- The back of a parcel rack in a robot. It keeps the rack's two side plates from leaning over when the robot brakes.
- Datum: x = 0 midway between the sides, y = 0 at the rack's rear face and positive toward the parcels, z from the road.
- Side plates: aluminium, 3.04 mm thick, inner faces at x = ±155, usable from z = 420 to 745.
- Shelves start at y = 32, and nothing may stand in front of that.
- Load: two containers of 40 kg, braked at 5 m/s² along x, so 400 N.
- Mass: 0.35 kg at most.
- Dry, inside the body. It is never taken apart.
- 20 a year.

Braking pushes the side plates over like a parallelogram, so the back must be stiff in its own plane and may be thin. It is 1.9 mm aluminium sheet, laser cut and bent into a shallow U, 310 mm wide and 287 mm high. Its flanges are 30 mm deep, just short of the shelves. Four 5.3 mm holes in each take rivets into the side plates.

A full face would weigh 0.45 kg by itself. Two windows, 250 x 107.5 mm, take out 0.27 kg and leave a ladder of three rails, each 24 mm wide. If the back took the whole 400 N alone, the middle rail would bend with about 26 N m. That is 144 MPa on its 182 mm³, below the sheet's yield of about 190 MPa. Corners of 30 mm radius soften the windows' ends.

The model, in build123d:

```python
"""Rack. The back that braces a rack's two sides against braking.
The rack's rear face, y = 0 in the brief, lies at y = -310 here; x and z are the brief's."""

import math
from build123d import *

BRACKET_T = 3.04
TOTE_W = 300
TOTE_PLAY = 5
RACK_T = 1.9
RACK_HALF = TOTE_W / 2 + TOTE_PLAY
RACK_BACK = -310
RACK_LAP = 30
COMB_T = BRACKET_T
BACK_RAIL = 24
RIVET_Y, RIVET_DROP, RIVET_HOLE, BACK_RIVET_Z = (-255, -205, 0, 195), 14, 5.3, (440, 510, 600, 695)
LOW = (Align.CENTER, Align.CENTER, Align.MIN)
CUT = Mode.SUBTRACT


def rod(d, z0, z1, mode=Mode.ADD):
    """A cylinder along z between two faces."""
    with Locations((0, 0, min(z0, z1))):
        return Cylinder(d / 2, abs(z1 - z0), align=LOW, mode=mode)


def rounded(corners):
    """For each corner (u, v): where its edge arrives, the middle of its arc, and where the next edge leaves.
    A third number is the corner's radius, or below 0 its chamfer."""
    points, stops = [Vector(c[:2]) for c in corners], []
    for k, (point, corner) in enumerate(zip(points, corners)):
        back, on = (points[k - 1] - point).normalized(), (points[(k + 1) % len(points)] - point).normalized()
        size, half = corner[2] if len(corner) > 2 else 0, math.radians(back.get_angle(on)) / 2
        reach = size / math.tan(half) if size > 0 else -size
        middle = point + (back + on).normalized() * (size / math.sin(half) - size) if size > 0 else None
        stops.append((point + back * reach, middle, point + on * reach))
    return stops


def face_through(stops):
    edges = []
    for (start, middle, end), following in zip(stops, [*stops[1:], stops[0]]):
        if (end - start).length > 1e-6:
            edges.append(Edge.make_line(start, end) if middle is None else Edge.make_three_point_arc(start, middle, end))
        if (following[0] - end).length > 1e-6:
            edges.append(Edge.make_line(end, following[0]))
    face = Face(Wire(edges))
    return face if face.normal_at().Z > 0 else -face


def outline(*corners):
    """A face through corners, which may be rounded or chamfered."""
    return face_through(rounded(corners))


def bent(thickness, *corners, radius=None):
    """The section of a sheet that lies left of a line through corners, bent at a radius of one thickness or at the one given."""
    points, near, far, radius = [Vector(c) for c in corners], [], [], radius or thickness
    ways = [(b - a).normalized() for a, b in zip(points, points[1:])]
    for point, before, after in zip(points, [ways[0], *ways], [*ways, ways[-1]]):
        turn = before.cross(after).Z
        inner = point + Vector(-before.Y - after.Y, before.X + after.X) * (thickness / (1 + before.dot(after)))
        near.append((point.X, point.Y, radius + thickness if turn > 1e-6 else radius * (turn < -1e-6)))
        far.append((inner.X, inner.Y, radius + thickness if turn < -1e-6 else radius * (turn > 1e-6)))
    return outline(*near, *far[::-1])


def both_hands(*corners):
    """Corners of the +u half, and their mirror images."""
    return [*corners, *[(-c[0], *c[1:]) for c in corners[::-1]]]


def facing(point, z, x=None):
    """A place at a point, with its z along a direction."""
    return (Plane(origin=point, x_dir=x, z_dir=z) if x else Plane(origin=point, z_dir=z)).location


def rack_rivets(*shelves):
    """y and z of the rivets in shelves at these heights, or in the rack's back."""
    return [(y, z - RIVET_DROP) for z in shelves for y in RIVET_Y] or [(RACK_BACK + RACK_LAP / 2 + 1, z) for z in BACK_RIVET_Z]


def rivet_holes(places):
    with Locations(*[facing((0, y, z), (1, 0, 0)) for y, z in places]):
        rod(RIVET_HOLE, -RACK_HALF - COMB_T, RACK_HALF + COMB_T, CUT)


x, low, high = RACK_HALF, BACK_RIVET_Z[0] - 16, BACK_RIVET_Z[-1] + 16
with BuildPart() as rack:
    with BuildSketch(Plane.XY.offset(low)):
        add(bent(RACK_T, *both_hands((-x, RACK_BACK + RACK_LAP), (-x, RACK_BACK))))
    extrude(amount=high - low)
    with BuildSketch(Plane.XZ.offset(-RACK_BACK)):
        with Locations((0, (low + high) / 2)):
            with GridLocations(0, (high - low - BACK_RAIL) / 2, 1, 2):
                RectangleRounded(2 * (x - RACK_LAP), (high - low - 3 * BACK_RAIL) / 2, 30)
    extrude(amount=-RACK_T, mode=CUT)
    rivet_holes(rack_rivets())

result = rack.part
```
